Each end of a belt drum needs a closure that also carries its bearing. The drum turns at about 48 rpm on a fixed axle.

- Drum: steel tube, outside Ø219, bored to Ø215 for 18 mm at each end.
- Bearing 6205: 25 × 52 × 15. Its outer ring must not move outward. The axle has a shoulder behind the inner ring and leaves through the closure at Ø25.
- Radial load 800 N an end, from the belt's pull.
- The belt lies on the drum, so the closure may not stand out past the tube's Ø219. A guide strip inside the belt starts 7 beyond the tube's end, and the closure must not reach it.
- The joint to the tube must hold without welding, so that the bearing seats stay true.
- Needed: 120 a year.

Turning suits this part, because the rim and the bearing seat have to share one axis, and both can be cut with little handling. I start from a sawn slice of 6061 aluminium, which is light and quick to machine; 800 N over a 52 × 15 seat is only about 1 MPa.

The plug is 215.1 in diameter and 17 long, so it presses into the 215 bore with 0.1 mm of grip. A lip, 5 thick and Ø218, stops against the tube's end and stays half a millimetre inside its outside surface, clear of the belt. It ends 2 mm short of the guide strip.

From the inside, a seat of 51.98 takes the bearing with a light press. It is 17 deep and ends at the lip, whose hole is only 42, so the bearing can't move outward while the axle passes freely. Both ends have lead-in chamfers. Black anodising protects it.

CAD program (FreeCAD, mm):

```python
"""Drum disc."""

import FreeCAD as App
import Part
from FreeCAD import Vector

BEARINGS = {"6002": (15, 32, 9), "6005": (25, 47, 12), "6205": (25, 52, 15)}
LEAD_IN = 0.5
BEARING_GRIP = 0.02
DRUM_D = 219
DRUM_DISC_T = 22


def turned(profile):
    """Revolves (diameter, z) points about Z."""
    points = [Vector(d / 2, 0, z) for d, z in profile]
    half = Part.Face(Part.makePolygon(points + points[:1]))
    return half.revolve(Vector(0, 0, 0), Vector(0, 0, 1), 360)


def stepped(*steps, z=0, lead=LEAD_IN):
    """The outline of (diameter, length) steps from z up, with both ends chamfered: outward if lead is negative."""
    points = []
    for d, length in steps:
        points += [(d, z), (d, z + length)]
        z += length
    (d0, z0), (d1, z1) = points[0], points[-1]
    return [(d0 - 2 * lead, z0), (d0, z0 + abs(lead)), *points[1:-1], (d1, z1 - abs(lead)), (d1 - 2 * lead, z1)]


def bush(outside, inside, z=0):
    return turned(stepped(*outside, z=z) + stepped(*inside, z=z, lead=-LEAD_IN)[::-1])


DRUM_SEAT, DISC_LIP = 215, 5


def make_drum_disc():
    return bush(
        [(DRUM_SEAT + 0.1, DRUM_DISC_T - DISC_LIP), (DRUM_D - 1, DISC_LIP)],
        [(BEARINGS["6205"][1] - BEARING_GRIP, DRUM_DISC_T - DISC_LIP), (42, DISC_LIP)],
        DISC_LIP - DRUM_DISC_T,
    )


result = make_drum_disc()
Part.show(result)
```
